- Mounting plate on the back of a felling head, above the cylinders that close its arms. 40 a year.
- x runs along the stem from the head's tilt axis, z across from the middle.
- It lies on three crosswise ribs, 15 thick, at x 178.5, 263 and 460, two bulkheads, 20 thick, at 350 and 570, and rails whose outer faces stand at z ±210. The head's side plates, 12 thick with inner faces at z ±118, also support it up to x 340. From z ±162 to ±200 the ribs and bulkheads are stepped down 4, clear of the ends of the M8 and M10 bolts above them.
- On top: hydraulic valve, 35 kg, foot 14 thick, four M10 at x 260/340, z ±165; control module, foot 6 thick, four M6 at x 432/512, z ±115; sheet cover, 3 thick, four M8 at x 186/559, z ±172.
- Nuts can't be reached from below once the head is welded.
- Felling shocks, oil and sawdust.

With no access underneath, every bolt needs its thread in the plate, and that sets the thickness. An M10 × 25 through the valve's 14 mm foot has 11 mm left. A 12 mm plate takes all of it; 8 mm would give less than one diameter of thread.

The outline is a plain rectangle, from the outer face of the first rib at x 171 to that of the last bulkhead at 580, and 420 wide to the outside of the rails. Every support can be welded to it, and the deck closes the bay into a stiff box over the cylinders.

It is S355, with a laser-cut outline. The twelve holes are drilled 5, 6.8 and 8.5 and tapped M6, M8 and M10, as 5 mm is too small to laser cleanly through 12 mm plate. The same steel as the ribs keeps the welding simple.

The model, in FreeCAD:

```python
"""Head deck, drawn flat: X along the stem from the tilt axis, Y across the head (the brief's z), Z through the plate from the middle of its thickness."""

import FreeCAD as App
import Part
from FreeCAD import Vector


def grid(xs, ys):
    return [(x, y) for x in xs for y in ys]


def both(value):
    return -value, value


def plate(thick, x0, x1, y0, y1, *holes):
    """Flat plate about z = 0. holes: (diameter, place, place, ...)."""
    blank = Part.makeBox(x1 - x0, y1 - y0, thick, Vector(x0, y0, -thick / 2))
    drills = [
        Part.makeCylinder(d / 2, thick + 2, Vector(x, y, -thick / 2 - 1))
        for d, *places in holes
        for x, y in places
    ]
    return blank.cut(drills)


VALVE_BOLTS = grid(both(165), both(40))
MODULE_BOLTS = grid(both(115), both(40))
HEAD_DECK = 12
HEAD_DECK_HALF = 210
HEAD_DECK_X = (171, 580)
COVER_X = (205, 540)
HEAD_COVER_BOLTS, HEAD_VALVE_X, HEAD_MODULE_X = grid((COVER_X[0] - 19, COVER_X[1] + 19), both(172)), 300, 472


def turned_across(x, places):
    return [(x + y, z) for z, y in places]


def make_head_deck():
    return plate(
        HEAD_DECK,
        *HEAD_DECK_X,
        *both(HEAD_DECK_HALF),
        (8, *HEAD_COVER_BOLTS),
        (10, *turned_across(HEAD_VALVE_X, VALVE_BOLTS)),
        (6, *turned_across(HEAD_MODULE_X, MODULE_BOLTS)),
    )


result = make_head_deck()
Part.show(result)
```
